This is the main structural piece of a robot's wrist, 2,000 a year, and it joins two drives whose axes stand square to each other, 88 mm apart. Take axis 6 as Z and let axis 7 run along Y at X = 88: the first drive enters at Z = 16 and the second at Y = -51.5, both are 76 mm across their rims (the first also has a brim 80 mm across, from Z = 10.8 to 12.8) and are laid in sideways, and each is gripped by a steel block 8.7 mm thick with a back of 40.4 mm radius, centred at Z = 1 and at Y = -36.5. An upper shell closes on the plane Y = 0 with M3 screws at X = ±39.6, Z = 1 and at X = 48, Z = -39.5, and a clamp shell closes on X = 88 with M3 screws at Y = -36.5, Z = ±39.6; all but the one at X = 48 pass through dowel sleeves 5 mm across and 6 mm long, and either drive may pass 23 N m indoors at IP40.

Two drives at right angles and two partings ask for a closed, curved shape that would waste most of a solid block, so at 2,000 a year I have it die-cast in A380 with a 3 mm wall. The die opens along Y, and a slide forms the side toward the clamp shell.

Behind each block stands a rib with an inner radius of 38.6 mm, so that it stays 0.6 mm off the drive's rims. A channel 8.8 mm wide is milled into it, which leaves 0.05 mm for adhesive on each face of the block. A milled seat is needed because the block's place sets the drive's axis.

The screws end in this shell. Their bosses are 8.4 mm across at the parting and widen by 2 degrees a side to leave the die. Where a dowel sleeve sits, the hole is 4.98 mm for a press fit, and the thread reaches 10.5 mm below the parting, since the sleeve takes the first 3 mm.

The part in CadQuery (millimetres):

```python
"""Wrist lower shell."""

from math import cos, radians, sin, tan
import cadquery as cq

WRIST_OFFSET = 88
WRIST_R = 44
WRIST_WALL = 3
GAP = 0.4  # from the middle of a seam to each link
DRAFT = 2
WRIST_SEAM, FLANGE_SEAM = 16, 51.5  # seams of axes 6 and 7 from the wrist centre
WRIST_END = 50
TOWER_R = 46
TOWER_TOP = 54
BRIDGE_SCREW = (48, -39.5)  # (x, z)
GROOVE_AT, BLOCK_SPAN, SEAT_CUTTER, RIM_GAP = 15, 36, 16, 0.6
SNUG = 0.01
RIM, GROOVE, SEAT = 38, 4.4, 40.4
CLAMP, CLAMP_THREAD, CLAMP_AT, BOSS = 3, 6.5, 39.6, 8.4
CLAMP_SCREWS, DOWEL = (16, 20), (5, 3.3, 6)
PITCH = 0.5


def outline(corners):
    """A sketch from corners (u, v) or (u, v, radius)."""
    points = [c[:2] for c in corners]
    sketch = cq.Sketch().polygon(points + points[:1])
    for u, v, *radius in corners:
        if radius:
            sketch.reset().vertices(cq.selectors.NearestToPointSelector((u, v, 0))).fillet(radius[0])
    return sketch.reset()


def spun(corners):
    """A solid of revolution about Z from corners that may be rounded; its seam lies off the partings."""
    return (
        cq.Workplane("XZ")
        .placeSketch(outline(corners))
        .revolve(360, (0, 0, 0), (0, 1, 0))
        .rotate((0, 0, 0), (0, 0, 1), 40)
    )


def peg(at, way, d, length, draft=0):
    """A round body from a point along a direction; with draft it widens on its way."""
    at, way = cq.Vector(*at), cq.Vector(*way)
    if draft:
        return cq.Solid.makeCone(d / 2, d / 2 + length * tan(radians(draft)), length, at, way)
    return cq.Solid.makeCylinder(d / 2, length, at, way)


def tapped(at, way, size, depth):
    """A blind thread and the drilled hole that runs on under it."""
    return peg(at, way, size, depth).fuse(peg(at, way, size - PITCH, depth + 2 * PITCH))


def polar(r, angle):
    return (r * cos(radians(angle)), r * sin(radians(angle)))


def spaced(count, first=0):
    return [first + 360 * k / count for k in range(count)]


HALF_TURN = cq.Location((0, 0, 0), (0, 0, 180))
WRIST_MOUTH = cq.Location((0, 0, WRIST_SEAM), (180, 0, 0)) * cq.Location((0, 0, 0), (0, 0, -90))
TOWER = cq.Location((WRIST_OFFSET, 0, 0), (-90, 0, 0))
TOWER_MOUTH = TOWER * cq.Location((0, 0, -FLANGE_SEAM))


def beyond(mouth):
    """The room of the neighbouring link, which ends a shell at its mouth."""
    return peg((0, 0, GAP), (0, 0, -1), 2 * WRIST_R + 1.2, 50).moved(mouth)


def egg(x, low, high, z0, z1):
    """A section across X that is widest on the parting y = 0."""
    points = [
        cq.Vector(
            x,
            (high if u > 0 else -low) * u * (1 + 0.14 * v * v),
            (z0 + z1 + (z1 - z0) * v * (1 + 0.14 * u * u)) / 2,
        )
        for u, v in (polar(1, a) for a in spaced(16))
    ]
    ways = [cq.Vector(0, 1, -0.03), cq.Vector(0, -1, -0.03)]
    return cq.Wire.assembleEdges([
        cq.Edge.makeSpline(points[4::-1] + points[:11:-1], ways),
        cq.Edge.makeSpline(points[4:13], ways[::-1]),
    ])


BRIDGE_ROWS = [(2, -37, 38, -44, 11), (30, -35, 46, -45, 12), (58, -28, 51, -44, 15), (86, -18, 52, -41, 30)]  # x, y from and to, z from and to


def wrist_skin(depth=0):
    """Link 6: the short barrel of axis 6, bridged to the tower of axis 7."""
    r, wide, end = WRIST_R - depth, TOWER_R - depth, depth - WRIST_END
    past = 3 * bool(depth)
    barrel = spun([
        (0, end - 0.6), (1.5, end - 0.6), (18, end, 60), (r, end + 5, 18 - depth),
        (r, WRIST_SEAM + 2 + past), (0, WRIST_SEAM + 2 + past),
    ])
    tower = spun([
        (0, -FLANGE_SEAM - 2 - past), (r - 0.2, -FLANGE_SEAM - 2 - past), (r + 0.3, -22, 6),
        (wide - 0.4, -17, 6), (wide, 0), (wide - 1.5, TOWER_TOP - depth), (0, TOWER_TOP - depth),
    ])
    bridge = cq.Solid.makeLoft([
        egg(x, low + depth, high - depth, z0 + depth, z1 - depth) for x, low, high, z0, z1 in BRIDGE_ROWS
    ])
    return barrel.val().fuse(bridge, tower.val().moved(TOWER)).clean()


def across(y, z):
    return cq.Location((0, y, z), (0, 90, 0))


def clamp_screws(mouth):
    return [mouth * across(side * CLAMP_AT, GROOVE_AT) for side in (1, -1)]


WRIST_SEATS = [WRIST_MOUTH, TOWER_MOUTH]
DOWELLED = clamp_screws(WRIST_MOUTH) + clamp_screws(TOWER_MOUTH)
BRIDGE_FIXING = cq.Location((BRIDGE_SCREW[0], 0, BRIDGE_SCREW[1]), (-90, 0, 0))


def seat_rib(mouth):
    # A band at each mouth, in which the seat of the insert block is milled
    bore, far, low, high = RIM + RIM_GAP, WRIST_R + 25, GROOVE_AT - GROOVE - 2, GROOVE_AT + GROOVE + 2
    band = spun([(far, low - 1.7), (bore, low), (bore, high), (far, high + 1.7)])
    width = (
        cq.Workplane(origin=(0, 0, -10))
        .polyline([(10, -0.70 * RIM), (WRIST_R + 3, -0.92 * RIM), (WRIST_R + 3, 0.92 * RIM), (10, 0.70 * RIM)])
        .close()
        .extrude(80)
    )
    rib = band.rotate((0, 0, 0), (0, 0, 1), 50).intersect(width)
    return rib.val().moved(mouth * HALF_TURN)


def less(room, *features):
    """A shell's room, less what stands in it."""
    for feature in features:
        room = max(room.cut(feature).Solids(), key=lambda solid: solid.Area())
    return room


def boss(place, length=50, back=20):
    return peg((0, 0, back), (0, 0, -1), BOSS - 2 * back * tan(radians(DRAFT)), length + back, DRAFT).moved(place)


def screw_hole(place, depth):
    return tapped((0, 0, 1), (0, 0, -1), CLAMP, depth + 1).moved(place)


def dowel_hole(place):
    """The sleeve is pressed into the back half."""
    size, depth = DOWEL[0] - 2 * SNUG, DOWEL[2] / 2
    hole = spun([(0, 0.5), (size / 2, 0.5), (size / 2, -depth), (0, -depth - 0.3 * size)])
    return hole.val().moved(place)


def seat_cut(mouth):
    """The milled channel for a mouth's insert block, with the run-out of the seat's cutter at both ends."""
    inner, middle = SEAT - SEAT_CUTTER, SEAT - SEAT_CUTTER / 2
    x, y = polar(middle, BLOCK_SPAN)
    dx, dy = polar(SEAT_CUTTER / 2, BLOCK_SPAN + 90)
    channel = (
        cq.Workplane(origin=(0, 0, GROOVE_AT - GROOVE))
        .moveTo(*polar(SEAT, -BLOCK_SPAN))
        .threePointArc((SEAT, 0), polar(SEAT, BLOCK_SPAN))
        .threePointArc((x + dx, y + dy), polar(inner, BLOCK_SPAN))
        .threePointArc((inner, 0), polar(inner, -BLOCK_SPAN))
        .threePointArc((x + dx, -y - dy), polar(SEAT, -BLOCK_SPAN))
        .close()
        .extrude(2 * GROOVE)
    )
    return channel.val().moved(mouth * HALF_TURN)


# Casting
share = cq.Workplane().box(200 + WRIST_OFFSET, 200, 800, centered=False).translate((-200, -200, -400))
ribs = [seat_rib(mouth) for mouth in WRIST_SEATS]
bosses = [boss(place) for place in DOWELLED + [BRIDGE_FIXING]]

shell = (
    cq.Workplane(obj=wrist_skin())
    .intersect(share)
    .cut(cq.Workplane(obj=less(wrist_skin(WRIST_WALL), *ribs, *bosses)))
)
for mouth in WRIST_SEATS:
    shell = shell.cut(cq.Workplane(obj=beyond(mouth)))

# Milled seats, threads and the dowel sleeves' seats
for mouth in WRIST_SEATS:
    shell = shell.cut(cq.Workplane(obj=seat_cut(mouth)))
for place in DOWELLED:
    shell = shell.cut(cq.Workplane(obj=screw_hole(place, CLAMP_THREAD + CLAMP_SCREWS[1] - CLAMP_SCREWS[0])))
    shell = shell.cut(cq.Workplane(obj=dowel_hole(place)))
shell = shell.cut(cq.Workplane(obj=screw_hole(BRIDGE_FIXING, CLAMP_THREAD)))

result = shell
```
